- Inner half of a walking toy's left thigh, rocking 10° each way about the hip. 100,000 a year.
- Datum: hip axis and the thigh's seam; depths run from the seam toward the body.
- Drive: a 6.4 mm square on the hip axis, ending at depth 1.2, its sides leaning 14° back from vertical. A 5 mm round tip runs on past the seam.
- Hip torque: up to 1.0 N m in mid-swing when a foot is held. Weight: 50 N.
- The body's flat side lies at depth 9.5, down to 13 below the hip.
- A fixed 4 mm shaft crosses the thigh 9 behind and 4.5 below the hip. It carries a link 3.2 thick, centred on the seam, which runs down inside the thigh to the boot and must stay lined up while the shaft is put in.
- Knee: a 7.4 mm tube on the boot, 30 below the hip, between faces 5.7 to each side of the seam.
- The outer half closes on the seam.

Torque enters through the square, so the socket comes first. It is 6.44 wide and about 7.3 long. At 1.0 N m the peak pressure is 3 × 1,000 / (6.4² × 7.3) = 10 MPa, low enough for ABS. A boss of 11.6 leaves about 1.2 mm at three of the corners, and a 0.5 lead-in helps the square enter. At the upper front corner the thigh's curved skin would cut across the boss: the wall would thin from about depth 6 and the socket would break out over the last half millimetre before the face, where it could start to split. So the boss runs on through the skin to the face at 9.1, 11.8 across there and widening by 1° toward the seam; that gives this corner its 1.2 behind the lead-in.

The inner face is flat at 9.1, which leaves 0.4 to the body. The fixed shaft stands 10.06 from the hip, so over 10° it shifts 1.75 in the thigh. Its hole is at least 8 across, which gives 2 round the shaft.

Below, a round tongue of radius 10 reaches 5.5 from the seam and turns on the boot's tube in a 7.7 hole. Its rear is cut away for the link. A forked rib, 11 below the hip, keeps the link in place until the shaft has found it.

Injection moulding forms all this with one opening direction. Walls are 2.4, or 1.6 at the flat side and the tongue, and a 2.2 peg locates the outer half.

CAD program (FreeCAD, mm):

```python
"""Left thigh inner. From the hip axis x runs back and y up; depth is drawn along +z, and the last line mirrors it to -z."""

import math
import FreeCAD as App
import Part
from FreeCAD import Vector

HIP = (-9, 88.5)
THIGH_LENGTH = 30
LEG_X = 25.5
FOLLOWER = (9, -4.5)  # from hip and knee to the eyes of the follower link
CRANK = (-5.5, 102.5)
ARMOUR_WALL = 2.4
DRAFT = 1
CORE_DRAFT = 0.6
LEAD_IN = 0.5
CLEAR_D = 2.5
BOSS_D = 5
TUBE_D = 7.4
THIGH = [(-27.3, -12, 15, 12.6, 14, 3.1), (-22, -12.5, 15.6, 12.7, 14, 3.1), (-14, -11.2, 16.5, 12.2, 13.4, 2.9), (-4, -8.6, 17, 10.9, 12.4, 2.7), (2, -6.4, 16, 9.8, 11.6, 2.6), (6.5, -2.6, 13.4, 7.6, 9.8, 2.4), (8.8, 2, 9.6, 4.2, 6.5, 2.2)]
THIGH_HEM = [(-27.8, -10.6, 14.4, 11.8, 13.2, 3.1), (-21, -14.6, 17.6, 14.4, 15.8, 3.1)]  # bevels its lower edge
THIGH_FLAT, THIGH_NOTCH = 9.1, -16.4  # the inner face, which lies beside the pelvis, and where it ends
TONGUE_R, TONGUE_HALF, KNEE_DISC_D = 10, 5.5, 14
HIP_SEAT, THIGH_PEG = 4.8, (-5.5, -15)
LINK_FORK_Z, LINK_FORK = -11, (5.3, 12.4)  # a forked rib keeps the follower link's eye before its shaft
LEVER_SQUARE = 6.4
LEVER_END = 24.3
LEVER_TIP = 28.5
LINK_T = 3.2
SHAFT_D = 4


def rise(length, degrees=DRAFT):
    return length * math.tan(math.radians(degrees))


def polar(length, degrees, start=(0, 0)):
    return start[0] + length * math.cos(math.radians(degrees)), start[1] + length * math.sin(math.radians(degrees))


def bearing(a, b):
    return math.degrees(math.atan2(b[1] - a[1], b[0] - a[0]))


def widened(points, by):
    """A polygon with each side moved outward."""
    way = math.copysign(1, sum(p[0] * q[1] - q[0] * p[1] for p, q in zip(points, [*points[1:], points[0]])))
    corners = []
    for before, corner, after in zip([points[-1], *points], points, [*points[1:], points[0]]):
        m, n = (Vector(*polar(way, bearing(p, q) - 90)) for p, q in ((before, corner), (corner, after)))
        moved = Vector(*corner) + (m + n) * (by / (1 + m.dot(n)))
        corners.append((moved.x, moved.y))
    return corners


def ring(points, z):
    return Part.makePolygon([Vector(x, y, z) for x, y in [*points, points[0]]])


def prism(points, z0, z1, draft):
    """A polygon at z0, drawn to z1; it narrows by the draft."""
    return Part.makeLoft([ring(points, z0), ring(widened(points, -rise(abs(z1 - z0), draft)), z1)], True, True)


def block(x0, x1, y0, y1, z0, z1, draft):
    return prism([(x0, y0), (x1, y0), (x1, y1), (x0, y1)], z0, z1, draft)


def peg(at, d, z0, z1, draft=0):
    """A round pin of diameter d at z0, drawn to z1; it narrows by the draft."""
    base, way, high = Vector(*at, z0), Vector(0, 0, z1 - z0), abs(z1 - z0)
    if draft:
        pin = Part.makeCone(d / 2, d / 2 - rise(high, draft), high, base, way)
    else:
        pin = Part.makeCylinder(d / 2, high, base, way)
    return pin.rotated(base, Vector(0, 0, 1), math.degrees(math.atan2(0.8, 0.6)))  # turns the seam away from the axes


def eased(rows, count):
    """Rows at even steps, on curves that pass through the given ones and never overshoot them."""
    steps = [max(math.dist(a[:2], b[:2]), math.dist(a[2:4], b[2:4]), abs(a[4] - b[4])) for a, b in zip(rows, rows[1:])]
    rates = [[(v - u) / h for u, v in zip(a, b)] for a, b, h in zip(rows, rows[1:], steps)]
    slopes = [rates[0], *([2 * p * q / (p + q) if p * q > 0 else 0 for p, q in zip(a, b)] for a, b in zip(rates, rates[1:])), rates[-1]]
    starts, out = [sum(steps[:k]) for k in range(len(steps) + 1)], []
    for i in range(count):
        s = starts[-1] * i / (count - 1)
        k = max(j for j in range(len(steps)) if starts[j] <= s)
        t, h = (s - starts[k]) / steps[k], steps[k]
        out.append([(1 + 2 * t) * (1 - t) ** 2 * a + t * (1 - t) ** 2 * h * p + t * t * (3 - 2 * t) * b + t * t * (t - 1) * h * q for a, b, p, q in zip(rows[k], rows[k + 1], slopes[k], slopes[k + 1])])
    return out


def lining(rows, wall):
    """The rows of the room inside a wall, which closes both ends too."""
    fine, out = [(complex(*r[:2]), complex(*r[2:4]), *r[4:]) for r in eased(rows, 241)], []

    def reach(p):
        return math.sqrt(wall**2 - p.imag**2)

    for a, b, _, full in fine:
        along, middle = (b - a) / abs(b - a), (a + b) / 2
        seen = [((p - middle) / along, (q - middle) / along, depth) for p, q, depth, _ in fine]
        low = max(p.real + reach(p) for p, _, _ in seen if abs(p.imag) < wall)
        high = min(q.real - reach(q) for _, q, _ in seen if abs(q.imag) < wall)
        deep = min(depth - reach((p + q) / 2) for p, q, depth in seen if abs((p + q).imag) < 2 * wall)
        if high - low > 3 and deep > 1.5 and all(abs((p + q).imag) > 2 * wall - 0.1 for p, q, _ in (seen[0], seen[-1])):
            out.append((*(v for p in (middle + along * low, middle + along * high) for v in (p.real, p.imag)), deep, full))
    return [*out[:-3:6], out[-1]]


def hull(rows, wall=0, count=14):
    """Half of a smooth body, standing on z = 0. Each row is a rung across its outline (x, y, x, y), the depth over that
    rung and the fullness of the arch (2: an ellipse, 5: nearly square). With a wall: the room inside."""
    rows, wires = eased(lining(rows, wall) if wall else rows, count), []
    ahead = Vector(rows[1][0] + rows[1][2] - rows[0][0] - rows[0][2], rows[1][1] + rows[1][3] - rows[0][1] - rows[0][3], 0)
    turn = math.copysign(1, Vector(rows[0][2] - rows[0][0], rows[0][3] - rows[0][1], 0).cross(ahead).z)
    for i, (ax, ay, bx, by, depth, full) in enumerate(rows):
        a, b = Vector(ax, ay, 0), Vector(bx, by, 0)
        along, pull = (b - a).normalize(), 8 * 2 ** (-1 / full) - 4
        up = Vector(0, 0, depth) + Vector(0, 0, turn).cross(along) * (rise(depth) * (1 - 2 * i / (count - 1)))  # both ends lean in
        lean = along * rise(depth, 2 * DRAFT)
        top, level = (a + b) * 0.5 + up, (b - a) * (pull / 6)
        poles = [a, a + (up + lean) * (pull / 3), top - level, top + level, b - (lean - up) * (pull / 3), b]
        arch = Part.BSplineCurve()
        arch.buildFromPolesMultsKnots(poles, [4, 2, 4], [0.0, 1.0, 2.0], False, 3)
        wires.append(Part.Wire([arch.toShape(), Part.makeLine(b, a)]))
    body = Part.makeLoft(wires, True, False, False, 8)

    # a true plane for the floor
    faces = [f for f in body.Faces if f.BoundBox.ZMax > 0.1]
    for f in body.Faces:
        if f.BoundBox.ZMax <= 0.1:
            floor = Part.Face(f.OuterWire)
            if floor.normalAt(0, 0).z > 0:
                floor.reverse()
            faces.append(floor)
    return Part.Solid(Part.Shell(faces))


def sideways(rows):
    """Rungs of the inner half of a leg."""
    return [(front, z, back, z, depth, full) for z, front, back, _, depth, full in rows]


def beyond(low, high, kept):
    """All that lies between two heights and outside a body: taken from another body, it leaves a bevel or a step."""
    return block(-40, 40, low, high, -1, 40, -DRAFT).cut(kept).Solids[0]


def boss(at, d):
    return peg(at, d, 0, 40, -0.8)


LEVER_REST = bearing(HIP, CRANK)
KNEE_EYE = (0, -THIGH_LENGTH)


def hip_square(wide):
    return [polar(wide / math.sqrt(2), LEVER_REST + 45 + 90 * k) for k in range(4)]


def thigh_skin():
    tongue = peg(KNEE_EYE, 2 * TONGUE_R, 0, TONGUE_HALF, DRAFT)
    tongue = tongue.cut(prism([(5.4, -15), (5.4, -32.4), (4.3, -34.6), (4.3, -45), (20, -45), (20, -15)], -0.5, 7, -DRAFT))  # clears the link and its post
    skin = hull(sideways(THIGH), count=16)
    skin = skin.cut(beyond(-27.6, -22, hull(sideways(THIGH_HEM), count=4)))
    skin = skin.cut(block(-20, 20, THIGH_NOTCH, 20, THIGH_FLAT, 20, -25))
    skin = skin.fuse(peg((0, 0), 11.8, THIGH_FLAT, 1, -DRAFT)).removeSplitter()  # the hip's boss runs on through the skin, to keep a wall round the socket's upper front corner
    skin = skin.cut([prism(hip_square(LEVER_SQUARE + 0.04), LEG_X - LEVER_END, 12, -CORE_DRAFT), prism(hip_square(LEVER_SQUARE), THIGH_FLAT - LEAD_IN - 0.1, THIGH_FLAT + 0.1, -45)])
    skin = skin.fuse(peg(THIGH_PEG, 2.22, 0, -2.4, DRAFT))
    skin = skin.cut(peg(KNEE_EYE, KNEE_DISC_D + 0.8, TONGUE_HALF, 20, -DRAFT))
    return skin.fuse(tongue).removeSplitter()


def thigh_room():
    room = hull(sideways(THIGH), ARMOUR_WALL, count=16)
    room = room.cut(block(-20, 20, THIGH_NOTCH - 1.2, 20, THIGH_FLAT - 1.6, 20, -25))
    room = room.cut(peg(KNEE_EYE, KNEE_DISC_D + 3.8, TONGUE_HALF - 1.6, 20, -DRAFT))
    room = room.fuse(peg(KNEE_EYE, 2 * TONGUE_R - 3.2, 0, TONGUE_HALF - 1.6, DRAFT)).removeSplitter()
    room = room.fuse(block(4.2, 13.4, -42, -24, 0, LINK_T / 2 + 0.8, DRAFT)).removeSplitter()  # the follower link's way out
    room = room.cut([boss((0, 0), 11.6), boss(THIGH_PEG, 4.6)])
    room = room.cut(block(3.5, 20, LINK_FORK_Z - 1.2, LINK_FORK_Z, 0, 20, -CORE_DRAFT).cut(block(*LINK_FORK, -20, 0, -0.1, LINK_T / 2 + 0.2, DRAFT)).Solids[0])
    room = room.fuse([peg((0, 0), BOSS_D + 0.15, 0, LEVER_TIP - LEG_X), peg((0, 0), CLEAR_D, 0, HIP_SEAT + 0.5), peg(KNEE_EYE, TUBE_D + 0.3, 0, TONGUE_HALF + 0.5)]).removeSplitter()
    return room.fuse(peg(FOLLOWER, SHAFT_D + 4.2, 3, THIGH_FLAT + 0.5, CORE_DRAFT)).removeSplitter()


thigh = thigh_skin().cut(thigh_room()).removeSplitter()

result = thigh.mirror(Vector(0, 0, 0), Vector(0, 0, 1))
Part.show(result)
```
